- Upright bracket on a tractor's end wall. Two stand side by side with 98 mm between them and share the upper hitch link's load; 40 a year.
- Datum: x outward from the machine's middle, z above the ground.
- End wall: x 1,835 to 1,860, z 545 to 1,290.
- Upper link pin, 31.75 mm: at (2,200, 1,190). 45 kN per bracket, push or pull, from 22° below level to 49° above.
- Shaft of the lower lift arms, 59.9 mm: at (1,960, 560), up to 35 kN. Its ends lie in 60 mm holes in the hull's sides, 600 mm to the left and right of the middle.
- Sloping hood: its underside runs from (1,559, 1,392) to (2,154, 1,313). It has 9 mm holes over x = 1,579, 1,857 and 2,105.
- Valve block: upright face at x = 2,200, 9 mm holes at z = 890 and 1,050.
- Outdoors, with mud and rain.

Four neighbours lie in one upright plane, so one flat plate can carry them all: 20 mm S355, laser-cut and welded to the wall along 720 mm. Separate lugs would each need setting up in the weld jig.

At the link pin the bearing pressure is 45,000 / (32 × 20) = 70 N/mm², and 39 mm of plate remains beyond the hole. The lower hole keeps 40 mm under it. Both are bored in line with the second bracket after welding, because one pin and one shaft pass through the pair. The lower one is bored in line with the hull's sides too, since the shaft runs on through them with only 0.1 mm of play. The program shows both holes finished, at 32 and 60 mm; the laser cuts them at 28 and 56 mm, which leaves 2 mm all round to bore.

The top edge follows the hood's underside. A nose reaches 300 mm back over the wall to carry the first hood screw. Hood and valve block are screwed into M8 threads in the plate's edge, which leaves 6 mm of steel on each side of the thread.

CAD program (CadQuery, mm):

```python
"""Spine. Carries the hood, the top link, the valve block and the middle of the lift arms' shaft."""

import math
import cadquery as cq

TUB_X = 1835
WALL_T = 25
WALL_TOP = 1290
WALL_X = TUB_X + WALL_T
DECK_Z = 1400
SKIN_T = 3
KNEE, BROW, NOSE, RIDGE_Y = (1250, 760, DECK_Z), (1520, 480, DECK_Z), (2380, 650, 1195), 175  # corners of a hood
SHOULDER = (cq.Vector(BROW) - cq.Vector(KNEE)).cross(cq.Vector(NOSE) - cq.Vector(KNEE))  # normal of the hood's shoulder
RIDGE_Z = KNEE[2] - (SHOULDER.x * (NOSE[0] - KNEE[0]) + SHOULDER.y * (RIDGE_Y - KNEE[1])) / SHOULDER.z
HOOD_SLOPE = math.degrees(math.atan2(DECK_Z - RIDGE_Z, NOSE[0] - BROW[0]))
HOOD_TOP = cq.Location((BROW[0], 0, DECK_Z), (0, 1, 0), HOOD_SLOPE)
HOOD_SCREWS = (60, 340, 590)
VALVE_X, VALVE_Z, VALVE_BOLTS = 2200, 970, 80
PIVOT = (1960, 560)
TOP_PIVOT = (2200, 1190)
LUG_T = 20
PIVOT_D = 60
TOP_HOLE = 32


def blind(d, depth):
    """The tool for a blind hole that ends in the drill's point; its mouth is at the origin, facing +z."""
    return (
        cq.Workplane("XZ")
        .polyline([(0, 1), (d / 2, 1), (d / 2, -depth), (0, -depth - 0.3 * d)])
        .close()
        .revolve(360, (0, 0), (0, 1))
        .val()
    )


def hood_under(along):
    """The point of the hood's underside so far down its top, in side view."""
    point = (HOOD_TOP * cq.Location((along, 0, -SKIN_T))).toTuple()[0]
    return point[0], point[2]


x, z = PIVOT
spine = (
    cq.Workplane("XZ")
    .polyline([
        hood_under(40),
        (hood_under(40)[0], WALL_TOP + 30),
        (TUB_X - 40, WALL_TOP),
        (WALL_X, WALL_TOP),
        (WALL_X, z + 10),
        (x - 45, z - 70),
        (x + 65, z - 70),
        (VALVE_X, VALVE_Z - 120),
        (VALVE_X, VALVE_Z + 120),
        (TOP_PIVOT[0] + 55, TOP_PIVOT[1] - 45),
        (TOP_PIVOT[0] + 55, TOP_PIVOT[1] + 45),
        hood_under(640),
    ])
    .close()
    .moveTo(*TOP_PIVOT).circle(TOP_HOLE / 2)
    .moveTo(*PIVOT).circle(PIVOT_D / 2)
    .extrude(LUG_T / 2, both=True)
    .edges("|Y and >X").fillet(30)
    .edges("|Y").edges(cq.selectors.NearestToPointSelector((x - 45, 0, z - 70))).fillet(50)
    .edges("|Y").edges(cq.selectors.NearestToPointSelector((x + 65, 0, z - 70))).fillet(65)
)
for along in HOOD_SCREWS:
    spine = spine.cut(blind(8, 24).moved(HOOD_TOP * cq.Location((along, 0, -SKIN_T))))
for k in (-1, 1):
    spine = spine.cut(blind(8, 20).moved(cq.Location((VALVE_X, 0, VALVE_Z + k * VALVE_BOLTS), (0, 1, 0), 90)))

result = spine
```
